Three of these shafts drive the discs of a robot reducer. Distances along the shaft are from the middle plane between its two discs; plus is toward the gear.

- Two caged roller sets, 28 bore and 12 wide, centred at ±6.1. They run directly on the shaft, 1.5 mm off its axis, in opposite directions.
- Tapered bearing cones, 17 bore and 12 wide, starting at ±13.15, with a 1 mm washer inside each.
- A gear hub from +34.85 to +39.85, with an involute spline bore 15 x 10 teeth x module 1.25, pressure angle 20 degrees, profile shift +0.8. It must have no play and be removable.
- Closed faces at -33.15 and +50.85.
- Speed 600 rpm. Each roller set loads it with 5.3 kN, and 27 kN in an emergency stop, when the gear torque reaches 33 Nm.
- The fitter must be able to set all three shafts to the same angle, from either end.
- 15,000 a year.

Rollers on bare steel need a hard surface, and shock loads need a tough core: 16MnCr5, carburised all over. The shaft is turned from bar, and its spline hobbed. Journals and eccentrics are ground in one holding between centres, so their offsets agree.

The eccentrics are 28 mm across. A 22 mm neck, 1.5 wide, parts them and gives the grinding wheel room to run out. The journals are 17.01 mm, a press for the cones.

The spline is 0.01 mm tight on its flanks; hobbing and quench scatter by more than that, so each gear is gauged to its shaft. It has a circlip groove on each side of the hub. Behind it an 11.2 mm neck lets the hob run out, since the spline's root is 11.4. At 33 Nm its shear stress is 33,000 / 276 = 120 MPa. The hob's last marks still reach 2.5 mm into the front journal's end, which leaves the cone 8.5 mm of whole seat; the model leaves them off.

A reamed 3 mm hole in the rear end clocks the eccentrics, the spline and the assembly jig. A dot in the front end shows the same angle to whoever fits the gear.

The model, in build123d:

```python
"""Crankshaft, gear end up. Heights count from the reducer's rear face; the middle plane between the discs is at z = 33.15."""

import math
from build123d import *

EDGE = 0.5
LEAD_IN = 1
DRILL_POINT = 140
PRESSURE_ANGLE = 20
THROW = 1.5
DISC_T = 12
DISC_PLAY = 0.1
MAIN_W = 16
SPACER_T = 1
PLATE_RIM = 4  # from the reducer's rear face to a spacer, on which a main bearing 16 wide follows
BAND_Z, BAND_W = PLATE_RIM + SPACER_T + MAIN_W, 2 * DISC_T + 3 * DISC_PLAY
BAND_TOP = BAND_Z + BAND_W
SINK = 1  # a hole's mouth is this much wider
TAPER_BORE = 17
CONE_W = 12
WASHER_T = 1
ECCENTRIC_D = 28
FRONT_CONE_Z, REAR_CONE_Z = BAND_TOP + WASHER_T, BAND_Z - WASHER_T
GEAR_TOP = 75
GEAR_W = 9
GEAR_Z = GEAR_TOP - GEAR_W
RECESS_DEPTH = 2
JOURNAL_D = TAPER_BORE + 0.01  # m5
CRANK_Z, CRANK_TOP = REAR_CONE_Z - CONE_W, 76.5
JOURNAL_TOP = FRONT_CONE_Z + CONE_W - LEAD_IN
MIDDLE_Z = BAND_Z + BAND_W / 2
NECK_D, NECK_W = 22, 1.5  # wheel run-out between the eccentrics
SPLINE_MODULE, SPLINE_TEETH, SPLINE_SHIFT, SPLINE_D = 1.25, 10, 0.8, 15  # 15 x 10 x 1.25, 20 degrees
SPLINE_GRIP = 0.01
SPLINE_EDGE = 0.3
JOURNAL_FILLET, RELIEF_FILLET = 0.5, 1.5
SPLINE_RELIEF_D = 11.2  # the hob runs out over this neck
GROOVE_D = 14.3
GROOVE_W = 1.1
GROOVE_LAND = 1.1
HUB_Z, HUB_TOP = GEAR_Z + RECESS_DEPTH, GEAR_TOP - RECESS_DEPTH
SPLINE_Z = HUB_Z - GROOVE_W - GROOVE_LAND
CENTRE_PILOT, CENTRE_D, CENTRE_MOUTH, CENTRE_DEPTH = 2, 4.25, 6.3, 5  # DIN 332 B 2 x 6.3
DOT_D, DOT_R, DOT_DEPTH = 1.2, 4.5, 0.5
TIMING_D, TIMING_R, TIMING_DEPTH = 3, 5.5, 4  # H7, in the rear end: it clocks the eccentrics, the spline and the assembly jig
UP = (Align.CENTER, Align.CENTER, Align.MIN)
DOWN = (Align.CENTER, Align.CENTER, Align.MAX)


def polar(r, angle):
    return r * math.cos(math.radians(angle)), r * math.sin(math.radians(angle))


def turned(spot, angle):
    c, s = polar(1, angle)
    return spot[0] * c - spot[1] * s, spot[0] * s + spot[1] * c


def half_section(points):
    """A closed outline of (radius, height), ready to revolve."""
    with BuildSketch(Plane.XZ) as sketch:
        with BuildLine():
            Polyline(*points, close=True)
        make_face()
    return sketch.sketch


def circles(part, radius):
    return part.edges().filter_by(GeomType.CIRCLE).filter_by(lambda e: abs(e.radius - radius) < 0.001)


def point_length(d, angle=DRILL_POINT):
    return d / 2 / math.tan(math.radians(angle / 2))


def reamer_drill(d):
    return round(d - 0.2, 1)


def blind_hole(d, depth, drill, drilled, angle=DRILL_POINT):
    """A tapped or reamed hole under z = 0: mouth, full size, and the drill's end."""
    with BuildPart(mode=Mode.PRIVATE) as hole:
        revolve(half_section([(0, 0), ((d + SINK) / 2, 0), (d / 2, -SINK / 2), (d / 2, -depth), (drill / 2, -depth),
                              (drill / 2, -drilled), (0, -drilled - point_length(drill, angle))]), Axis.Z)
    return hole.part


def involute_flank(module, teeth, shift, tip_d, thinning, root_d=None):
    """One flank of the tooth on +X, from root to tip: the hob's fillet (none if root_d is given) and the involute."""
    alpha, pitch_r = math.radians(PRESSURE_ANGLE), module * teeth / 2
    base_r = pitch_r * math.cos(alpha)
    half = module * (math.pi / 4 + shift * math.tan(alpha)) - thinning / 2
    fillet_points = []
    if root_d is None:
        corner = 0.25 * module
        sunk = (1.25 - shift) * module - corner
        across = half + sunk * math.tan(alpha) + corner / math.cos(alpha)
        for k in range(7):
            lean = (math.pi / 2 - alpha) * k / 6
            along = sunk * math.tan(lean)
            cut = (pitch_r - sunk - corner * math.cos(lean), -along - corner * math.sin(lean))
            fillet_points.append(turned(cut, math.degrees((across + along) / pitch_r)))
    start_r = math.hypot(*fillet_points[-1]) if fillet_points else root_d / 2
    roll_0, roll_1 = (math.sqrt(max((r / base_r) ** 2 - 1, 0)) for r in (start_r, tip_d / 2))
    rolls = [roll_0 + (roll_1 - roll_0) * k / 6 for k in range(7)]
    flank = [polar(base_r * math.hypot(1, t), math.degrees(half / pitch_r + math.tan(alpha) - alpha - t + math.atan(t))) for t in rolls]
    return fillet_points[:-1] + flank[:1] if fillet_points else [], flank


def toothed(module, teeth, shift, tip_d, thinning, root_d=None, turn=0):
    """The outline of an involute wheel, with a tooth at the angle turn."""
    curves = [c for c in involute_flank(module, teeth, shift, tip_d, thinning, root_d) if c]
    foot, tip = curves[0][0], curves[-1][-1]
    with BuildSketch() as sketch:
        with BuildLine():
            for k in range(teeth):
                a = turn + k * 360 / teeth
                for curve in curves:
                    Spline(*[turned(p, a) for p in curve])
                    Spline(*[turned((x, -y), a) for x, y in curve])
                RadiusArc(turned((tip[0], -tip[1]), a), turned(tip, a), -tip_d / 2)
                RadiusArc(turned(foot, a), turned((foot[0], -foot[1]), a + 360 / teeth), -math.hypot(*foot))
        make_face()
    return sketch.sketch


def centre_hole():
    """A 60 degree centre under z = 0, with a 120 degree mouth that guards it."""
    guard = point_length(CENTRE_MOUTH - CENTRE_D, 120)
    cone = guard + point_length(CENTRE_D - CENTRE_PILOT, 60)
    with BuildPart(mode=Mode.PRIVATE) as hole:
        revolve(half_section([(0, 0), (CENTRE_MOUTH / 2, 0), (CENTRE_D / 2, -guard), (CENTRE_PILOT / 2, -cone),
                              (CENTRE_PILOT / 2, point_length(CENTRE_PILOT, 118) - CENTRE_DEPTH), (0, -CENTRE_DEPTH)]), Axis.Z)
    return hole.part


journal, relief, tip, groove = (d / 2 for d in (JOURNAL_D, SPLINE_RELIEF_D, SPLINE_D, GROOVE_D))
spline, centre = toothed(SPLINE_MODULE, SPLINE_TEETH, SPLINE_SHIFT, SPLINE_D + 0.2, -SPLINE_GRIP, turn=180 / SPLINE_TEETH), centre_hole()
timing_hole = blind_hole(TIMING_D, TIMING_DEPTH, reamer_drill(TIMING_D), TIMING_DEPTH + 1, 118)
with BuildPart() as part:
    revolve(half_section([(0, CRANK_Z), (journal - EDGE, CRANK_Z), (journal, CRANK_Z + EDGE), (journal, JOURNAL_TOP - EDGE), (journal - EDGE, JOURNAL_TOP),
                          (relief, JOURNAL_TOP), (relief, SPLINE_Z), (tip, SPLINE_Z), (tip, HUB_Z - GROOVE_W), (groove, HUB_Z - GROOVE_W), (groove, HUB_Z), (tip, HUB_Z),
                          (tip, HUB_TOP), (groove, HUB_TOP), (groove, HUB_TOP + GROOVE_W), (tip, HUB_TOP + GROOVE_W),
                          (tip, CRANK_TOP - SPLINE_EDGE), (tip - SPLINE_EDGE, CRANK_TOP), (0, CRANK_TOP)]), Axis.Z)
    fillet(circles(part, relief).sort_by(Axis.Z)[0], RELIEF_FILLET)
    with Locations((0, 0, MIDDLE_Z)):
        Cylinder(NECK_D / 2, NECK_W)
    with Locations((THROW, 0, BAND_TOP)):  # the two eccentrics, opposed
        Cylinder(ECCENTRIC_D / 2, (BAND_W - NECK_W) / 2, align=DOWN)
    with Locations((-THROW, 0, BAND_Z)):
        Cylinder(ECCENTRIC_D / 2, (BAND_W - NECK_W) / 2, align=UP)
    chamfer(circles(part, ECCENTRIC_D / 2).filter_by(lambda e: abs(e.arc_center.Z - MIDDLE_Z) > NECK_W), EDGE)
    fillet(circles(part, journal).filter_by_position(Axis.Z, BAND_Z - EDGE, BAND_TOP + EDGE), JOURNAL_FILLET)
    with BuildSketch(Plane.XY.offset(SPLINE_Z)):
        Circle(SPLINE_D)
        add(spline, mode=Mode.SUBTRACT)
    extrude(amount=CRANK_TOP - SPLINE_Z, mode=Mode.SUBTRACT)
    with Locations((0, 0, CRANK_TOP), Location((0, 0, CRANK_Z), (180, 0, 0))):
        add(centre, mode=Mode.SUBTRACT)
    with Locations((DOT_R, 0, CRANK_TOP)):  # timing dot, on the side of the front eccentric
        Cylinder(DOT_D / 2, DOT_DEPTH, align=DOWN, mode=Mode.SUBTRACT)
    with Locations(Location((TIMING_R, 0, CRANK_Z), (180, 0, 0))):
        add(timing_hole, mode=Mode.SUBTRACT)

result = part.part
```
